- One of a pair of bars that carry push and pull from a drive arm to the index finger of a hand exoskeleton.
- Datum: the M3 pin at the arm. The second M3 pin is 90 mm away.
- The pair straddles a 4 mm thick arm at the first pin and a 4 mm link at the second, where there is 4.4 mm between the bars.
- The chain must be able to lean a few degrees sideways on the arm.
- At the second pin another bar, 8 wide with square ends 4 mm past its pin, swings 0.2 mm outside this one.
- Outward room between the ends: 5 mm from the inner face.
- Worst load: 176 N of push on the pair.
- Shorter fingers need the pin distance cut in steps of about 9 mm, down to about 55.
- 40 a year.

Buckling sets the shape. With printed PLA at 3 GPa, a pair of plain bars 8 × 3 mm and 90 long gives way at about 130 N, below the 176 needed. Extra thickness at the second pin would foul the bar that swings outside, so only the middle grows: it swells outward by 1.2 mm, to 4.2. With the tapers, the cut-back at the arm and the spare holes counted, that brings the pair to an estimated 300 N.

The swelling starts 7 mm from the second pin, because the other bar's corners sweep 5.7 mm round it. At the arm it starts at 5 mm, clear of the screw's head and nut.

The inner face is cut back by 0.6 from the arm's end to 15 mm past the pin, which gives the pair room to lean on the arm.

Four spare holes at 10, 19, 28 and 37 mm shorten the reach to between 80 and 53. The cut-back has to go with the hole in use: if it ended 15 mm past the first pin, the arm would have only 0.2 mm on each side from the hole at 19 on, and with the hand open, when the bars overlap some 20 mm of it, that allows about 1 degree. A hand that needs a spare hole therefore gets its own pair, printed with `ARM_HOLE` in the program set to that hole. The inner face is then cut back by the same 0.6 from the arm's end to 15 mm past the hole, which leaves 0.8 mm on each side and allows about 4.5 degrees; the shorter bars can spare it. Pairs for the full reach keep the short cut-back, because one long enough for every hole would bring them down from 300 N to an estimated 225. From the hole at 19 on, the swelling makes the pair 12.8 mm across, so the arm's screw is 20 long there instead of 16, to fill its lock nut. The bar is printed solid on its edge, so that the beads run along it and follow the swelling. The holes are then drilled to 3.1.

The part in FreeCAD (millimetres):

```python
"""Index long bar."""

import FreeCAD as App
import Part
from FreeCAD import Vector

BAR_W = 8
BAR_T = 3
BELLY, BELLY_ROOT, BELLY_TIP = 1.2, (5, 17), (7, 25)  # from each pivot: where it starts to rise, and where it is full
ROOT_RELIEF, ROOT_RELIEF_L = 0.6, 15  # off each long bar's inner face, to this far past the hole in use, so that the chain can lean on its arm
PIVOT, PIVOT_LEAD_IN = 3.1, 0.3  # drilled, and runs on an M3 screw
LONG_INDEX = 90
LONG_SPARES = (10, 19, 28, 37)
ARM_HOLE = 0  # the hole in use at the arm: 0 for the full reach, or one of the spares for a shorter finger


def bore_tool(d, length, mouth, depth):
    """What a hole along z takes away, centred, with a lead-in at both ends."""
    bore = Part.makeCylinder(d / 2, length - 2 * depth, Vector(0, 0, -length / 2 + depth))
    lower = Part.makeCone(mouth / 2, d / 2, depth, Vector(0, 0, -length / 2))
    upper = Part.makeCone(d / 2, mouth / 2, depth, Vector(0, 0, length / 2 - depth))
    return bore.multiFuse([lower, upper])


def pivot_tool(length, d=PIVOT):
    return bore_tool(d, length, d + 2 * PIVOT_LEAD_IN, PIVOT_LEAD_IN)


length = LONG_INDEX

top, full, thin = BAR_T / 2, pivot_tool(BAR_T), pivot_tool(BAR_T - ROOT_RELIEF)
root, tip, relief_end = -BAR_W / 2, length + BAR_W / 2, ARM_HOLE + ROOT_RELIEF_L
belly = [(BELLY_ROOT[0], -top), (BELLY_ROOT[1], -top - BELLY), (length - BELLY_TIP[1], -top - BELLY), (length - BELLY_TIP[0], -top)]
profile = [(root, -top), *belly, (tip, -top), (tip, top), (relief_end + 2, top), (relief_end, top - ROOT_RELIEF), (root, top - ROOT_RELIEF)]
points = [Vector(x, -BAR_W / 2, z) for x, z in profile]
bar = Part.Face(Part.makePolygon(points + points[:1])).extrude(Vector(0, BAR_W, 0))
for x, z, pivot in ((0, -ROOT_RELIEF / 2, thin), (length, 0, full)):
    bar = bar.cut(pivot.translated(Vector(x, 0, z)))
for x in LONG_SPARES:
    bar = bar.cut(Part.makeCylinder(PIVOT / 2, BAR_T + BELLY + 2, Vector(x, 0, -top - BELLY - 1)))

result = bar
Part.show(result)
```
